The open front of our automaton's box needs a member across its top. It ties the end walls, an inner plate and the lid together, and should hide as little of the works as possible.

Take x from the middle of the box and heights down from the lid's underside.
- Lid: 3 mm thick, with notches for 9 mm tabs at x ±42 and ±82.
- Inner plate: 3 to 6 mm down, with tabs 9 × 3 mm at x -82, 0 and 82.
- End walls: tabs 3 mm wide and 4 mm high at x ±93.5, centred 4 mm down.
- The left end is the box's corner, x -100. The right end butts on a panel at x 97.
- Side strips, cut to meet your lower edge, have their inner edges at x ±89. The front should look like separate strips.

People will lift the 160 g automaton by this member. Hand assembly, no glue; 5,000 a year.

A flat strip of 3 mm laser-cut plywood, 197 mm long, does this with tabs and slots alone. Its height is the real choice. The wall tabs end 6 mm down, and I want about 2 mm of wood below their slots, so the strip is 8 mm high.

Four tabs on the upper edge rise 3 mm, flush with the top of the lid. The slots for the inner plate and the walls are 0.1 mm short and 0.05 mm narrow, so they grip.

Lifted in the middle, 1.6 N over the 184 mm between the walls gives 74 N mm. On the section left at the middle slot that is about 2.7 MPa, so 8 mm is also strong enough.

For the look of separate strips, the front face is scored at x ±89, in line with the side strips. The lines are 0.2 mm wide and 0.3 mm deep, and the rail stays in one piece.

The part in CadQuery (millimetres):

```python
"""Top rail, seen from the front: x from the middle of the box, y up from the ground, with the lid's underside at y 117."""

import cadquery as cq

PLY = 3
PRESS, SNUG = 0.1, 0.05  # a slot is this much under its tab, along and across
TAB = 9
SHORT_TAB = 4
LENGTH = 200
HEIGHT = 120
END_X = LENGTH / 2
INSIDE_X = 92
WALL_X = INSIDE_X + PLY / 2
PANEL_X = END_X - PLY
TOP_PLATE_Z = 111
DECK_Z = HEIGHT - PLY
OPENING_Z = (17, 109)
OPENING_X = 89
RAIL_TAB_Z = (11, 113)
TOP_TAB_X = (-82, 0, 82)
DECK_TAB_X = (-82, -42, 42, 82)
SEAM_W, SEAM_DEPTH = 0.2, 0.3
TOP_RAIL_SEAMS = [((x, OPENING_Z[1]), (x, DECK_Z)) for x in (-OPENING_X, OPENING_X)]


def patch(left, right, bottom, top):
    return cq.Workplane("XY", origin=(left, bottom, 0)).box(right - left, top - bottom, PLY, centered=False)


def tabs(xs, ys, width, height):
    return cq.Workplane("XY").pushPoints([(x, y) for x in xs for y in ys]).rect(width, height).extrude(PLY)


def slots(xs, ys, width, height):
    """Slots that grip tabs of this size."""
    return tabs(xs, ys, *[size - (SNUG if size == PLY else PRESS) for size in (width, height)])


def score(body, seams):
    # A seam between two strips is a scored line on one piece
    for start, end in seams:
        line = cq.Workplane("XY", origin=(*start, PLY)).box(
            SEAM_W, end[1] - start[1], 2 * SEAM_DEPTH, centered=(True, False, True)
        )
        body = body.cut(line)
    return body


rail = (
    patch(-END_X, PANEL_X, OPENING_Z[1], DECK_Z)
    .union(tabs(DECK_TAB_X, (DECK_Z + PLY / 2,), TAB, PLY))
    .cut(slots(TOP_TAB_X, (TOP_PLATE_Z + PLY / 2,), TAB, PLY))
    .cut(slots((-WALL_X, WALL_X), RAIL_TAB_Z[1:], PLY, SHORT_TAB))
)

result = score(rail, TOP_RAIL_SEAMS)
```
